Each end of a robot's toothed drive belt lies in a grooved aluminium block, and this part keeps it from climbing out. From the block's mouth, the belt's channel runs for 42 mm, where a step rises; the belt is 25 mm wide, engages eight teeth, and its back stands 0.2 mm above the block's rims. The block is 48 mm wide, with M4 threads at 5.5 and 35.5 mm, 18.5 mm either side of the middle. Two M5 cap screws with 8.5 mm heads hold the block to its track, 18.5 mm off the middle and 20.5 mm from the mouth. Their heads stand above the rims, and the block slides ±6 mm past them when the belt is tensioned. The belt pulls with up to 1.6 kN. On one axis, inductive switches must see this part from 2 to 2.5 mm away. 1,800 a year.

The teeth carry the pull, 200 N each; the cap only has to hold them down in their grooves. A flat plate does that. Because the belt's back stands 0.2 mm proud, four M4 screws press the plate on the belt before it can reach the rims.

It is laser cut from 3 mm S235 and zinc plated. Steel lets the same piece serve as the switches' target, which aluminium would do only at a much shorter distance.

The plate is 41 x 50 mm, 1 mm short of the step. A notch in each side goes round the M5 heads: 21.5 mm long for 8.5 mm of head and 12 mm of travel, with 0.5 mm to spare at each end. The belt can thus be tensioned with the cap tight. The notches stop 13.75 mm from the middle, so the belt stays covered over its full width.

The part in CadQuery (millimetres):

```python
"""Clamp cap."""

import cadquery as cq

CLAMP_W = 48
CLAMP_CAP_T = 3
CLAMP_MIDDLE = 20.5
CLAMP_SCREWS = (30, 37)
TAKE_UP = 12  # one tooth, the stretch to the pretension, and the rest for bedding in
CLEARANCE = {3: 3.4, 4: 4.5, 5: 5.5, 6: 6.6, 8: 9}
COUNTERBORE = {3: 6.5, 4: 8, 5: 9.5, 6: 11, 8: 14}

reach = (TAKE_UP + COUNTERBORE[5]) / 2
notch_y = (CLAMP_SCREWS[1] - COUNTERBORE[5]) / 2

# notched round the heads of the base's screws
notches = (
    cq.Workplane("XY")
    .pushPoints([(CLAMP_MIDDLE, side * (notch_y + CLAMP_W) / 2) for side in (-1, 1)])
    .rect(2 * reach, CLAMP_W - notch_y)
    .extrude(CLAMP_CAP_T)
    .edges("|Z")
    .fillet(4)
)

cap = (
    cq.Workplane("XY")
    .box(2 * CLAMP_MIDDLE, CLAMP_W + 2, CLAMP_CAP_T, centered=(False, True, False))
    .edges("|Z")
    .fillet(2)
    .cut(notches)
    .faces(">Z")
    .workplane(origin=(CLAMP_MIDDLE, 0, CLAMP_CAP_T))
    .rarray(*CLAMP_SCREWS, 2, 2)
    .hole(CLEARANCE[4])
)

result = cap
```
